- 20,000 a year, V-0 and halogen-free, for indoor use.
- Closes an open trough of fibre cords, the thinnest 1.6 mm. Goes on and off by hand, without tools, and must not creep along the trough.
- Heights are from the trough's underside, widths from its centreline: 10 mm straight, 57 mm radius, 10 mm straight, through 90 degrees.
- Wall tops: z = 52, from 26.53 to 27.33 mm.
- Bead outside each wall: crest at 27.98 mm, z = 49.26 to 49.76; its underside slopes at 45 degrees to the wall at 27.28 mm.
- The 2 mm walls stand 50 mm above the floor and flex inward easily.
- Four notches inside the wall tops, 4.35 to 17.65 mm from the mouths: back faces at 26.43 mm, drafted 1 degree, bottoms at z = 46.35.
- Joiner openings in the walls reach z = 42.
- Neighbouring lids butt level with the first mouth and 3 mm beyond the second.
- A palm presses with 100 N.

The palm load sets the plate. Over a 53 mm span and 50 mm of length, 100 N bends 2 mm of PC-ABS V0 to 20 MPa, well under yield. I injection-mould it in a halogen-free grade.

Skirts 1.3 mm thick hang outside the beads and end at z = 48, clear of the joiner openings. They are too short to flex, so the trough's walls do the yielding. Round lips ride over the beads, and their 45-degree upper faces let a straight pull free the lid.

On the straight legs, slides from the mouths form 0.5 mm lips. No slide can follow the bend, so the lip there is 0.2 mm and strips off the core; 0.5 mm would strain the skirt by about 10%.

Four lugs, 1 mm thick and 12 mm long, sit in the notches and stop the lid from creeping. They stay 0.65 mm off the back faces: more than the lip, so the wall can lean in, and too little for a cord.

The part in CadQuery (millimetres):

```python
"""Lid."""

from math import cos, radians, sin, tan
import cadquery as cq

CHANNEL = 50  # inside height, and inside width at the middle of the wall slots
WALL = 2
BEND_R = 32  # cord side of the inner wall; fibre needs 30
LEG = 10
WALL_DRAFT = 0.75
END_DRAFT = 0.5  # end faces, and along the lips of the legs
DRAFT = 1  # slots, skirts, lugs and notches
PLATE, LID_H, SKIRT, LID_R = 2, 6, 1.3, 1
OVERHANG = 3  # past the second mouth
ROOT_R = 0.5  # inside corners of skirts, lips, beads and notches
LUG_H, LUG_T, LUG_EDGE = 5, 1, 5
LUG_L, LUG_R = 12, 0.3  # length and root radius
TIP_R = 0.4  # turns a cord away from the wall as the lid goes down
NOTCH = 1.1  # leaves the lug under 0.5 proud of the wall
LUG_GAP = 0.65  # more than LIP: the tall wall leans in freely as its bead passes the lip
LIP = 0.5  # on the legs, where the mould's slides form it
BEND_LIP = 0.2  # in the bend, where it is stripped off the mould's core
PLAY = 0.2  # between lip and wall
RAMP = 45  # the catching faces, degrees from the pull
PRELOAD = 0.1  # the bead's ramp is drawn into the lip's: the sprung walls hold the lid down
LEAN = tan(radians(WALL_DRAFT))
END_LEAN = tan(radians(END_DRAFT))
TAPER = tan(radians(DRAFT))
MID_R = BEND_R + CHANNEL / 2
MID = LEG + MID_R
SLOT_Z = WALL + CHANNEL / 2
TOP = WALL + CHANNEL
LID_TOP = TOP + PLATE
LID_FOOT = LID_TOP - LID_H
LIP_R = (SKIRT + LIP) / 2
LIP_Z = LID_FOOT + LIP_R
BEAD = PLAY + LIP
RISE = 1 / tan(radians(RAMP))
RAMP_TOP = LIP_Z + LIP * RISE
CREST_Z = RAMP_TOP - PRELOAD / sin(radians(RAMP))
BEAD_FOOT = CREST_Z - BEAD * RISE
BEND_START = cq.Plane.named("XZ", (MID, LEG, 0))
BEND_END = cq.Plane.named("YZ", (LEG, MID, 0))
BEND_AXIS = (-MID_R, 0), (-MID_R, 1)  # in the plane of BEND_START
DIAGONAL = (1, -1, 0)  # normal of the plane that swaps the legs


def outside(z):
    """Half the trough's outside width at height z."""
    return CHANNEL / 2 + WALL + (z - SLOT_Z) * LEAN


def inside(z):
    """Half the channel's width at height z."""
    return outside(z) - WALL


CREST = outside(BEAD_FOOT) + BEAD  # half the width over the beads, and between the skirts
FLANK = CREST + SKIRT  # half the lid's width


def elbow(section, first=LEG, second=LEG):
    """A section carried along the first leg, round the bend and along the second leg."""
    bend = cq.Workplane(BEND_START).placeSketch(section).revolve(90, *BEND_AXIS)
    first_leg = cq.Workplane(BEND_START).placeSketch(section).extrude(first)
    second_leg = cq.Workplane(BEND_END).placeSketch(section).extrude(-second)
    return bend.union(first_leg).union(second_leg)


def end_faces(z, overhang=0):
    """The drafted planes of the two ends, rising from height z."""
    return (
        cq.Plane((0, 0, z), (1, 0, 0), (0, 1, -END_LEAN)),
        cq.Plane((-overhang, 0, z), (0, 1, 0), (1, 0, -END_LEAN)),
    )


def lug(side, plane, height):
    """A lug on the outer (1) or inner (-1) side, following its wall into the bend."""
    radius = MID_R + side * (inside(TOP) + NOTCH - LUG_GAP - LUG_T / 2)
    near, far = radius - LUG_T / 2, radius + LUG_T / 2
    start = LUG_EDGE + LUG_T / 2
    turn = (LUG_EDGE + LUG_L - LUG_T / 2 - LEG) / radius
    return (
        cq.Workplane(plane, origin=(0, 0, TOP))
        .moveTo(LEG + far, start)
        .lineTo(LEG + far, LEG)
        .tangentArcPoint((LEG + far * cos(turn), LEG + far * sin(turn)), relative=False)
        .tangentArcPoint((LEG + near * cos(turn), LEG + near * sin(turn)), relative=False)
        .tangentArcPoint((LEG + near, LEG), relative=False)
        .lineTo(LEG + near, start)
        .tangentArcPoint((LEG + far, start), relative=False)
        .close()
        .extrude(height, taper=DRAFT)
    )


def lid_section():
    """The plate and two skirts as thick as their round lips."""
    eave = FLANK - (LID_TOP - LIP_Z) * TAPER
    return (
        cq.Sketch()
        .segment((-FLANK, LIP_Z), (-eave, LID_TOP))
        .segment((eave, LID_TOP))
        .segment((FLANK, LIP_Z))
        .arc((FLANK - LIP_R, LID_FOOT), (CREST - LIP, LIP_Z))
        .segment((CREST - LIP, TOP))
        .segment((LIP - CREST, TOP))
        .segment((LIP - CREST, LIP_Z))
        .arc((LIP_R - FLANK, LID_FOOT), (-FLANK, LIP_Z))
        .assemble(tag="section")
        .vertices(">Y", tag="section")
        .fillet(LID_R)
        .reset()
    )


def room(side, lip):
    """The section of the room under the plate, from the middle to the outer (1) or inner (-1) skirt and its lip."""
    ridge = RAMP_TOP - lip * RISE
    points = [
        (0, LID_FOOT),
        (side * (CREST - lip + (ridge - LID_FOOT) * TAPER), LID_FOOT),
        (side * (CREST - lip), ridge),
        (side * CREST, RAMP_TOP),
        (side * (CREST - (TOP - RAMP_TOP) * TAPER), TOP),
        (0, TOP),
        (0, LID_FOOT),
    ]
    return (
        cq.Sketch()
        .polygon(points)
        .vertices(f">({side},0,0) or >({side},1,0)")
        .fillet(ROOT_R)
        .reset()
    )


# The legs run 1 past the lid's ends and are trimmed to the drafted end faces
lid = elbow(lid_section(), LEG + 1, LEG + OVERHANG + 1)
for end in end_faces(LID_FOOT, OVERHANG):
    lid = lid.cut(cq.Workplane(end).rect(4 * MID, 4 * MID).extrude(-20))

for side in 1, -1:
    lid = lid.cut(cq.Workplane(BEND_START).placeSketch(room(side, BEND_LIP)).revolve(90, *BEND_AXIS))
    # Over the legs' lips the room widens toward the mouths, as draft for the slides
    profile = room(side, BEAD).faces().val().moved(BEND_START.location)
    groove = cq.Solid.extrudeLinear(profile, cq.Vector(side * END_LEAN, -1, 0) * (LEG + OVERHANG + 1))
    lid = lid.cut(cq.Workplane(obj=groove)).cut(cq.Workplane(obj=groove.mirror(DIAGONAL)))

for side in 1, -1:
    lid = lid.union(lug(side, "XY", -LUG_H)).union(lug(side, "YX", LUG_H))

# The lugs' roots are the inner outlines of the plate's underside
underside = lid.faces("|Z").faces(">Z[-2]").val()
roots = [edge for wire in underside.innerWires() for edge in wire.Edges()]
lid = lid.newObject(roots).fillet(LUG_R)
lid = lid.faces("<Z").edges().fillet(TIP_R)

result = lid
```
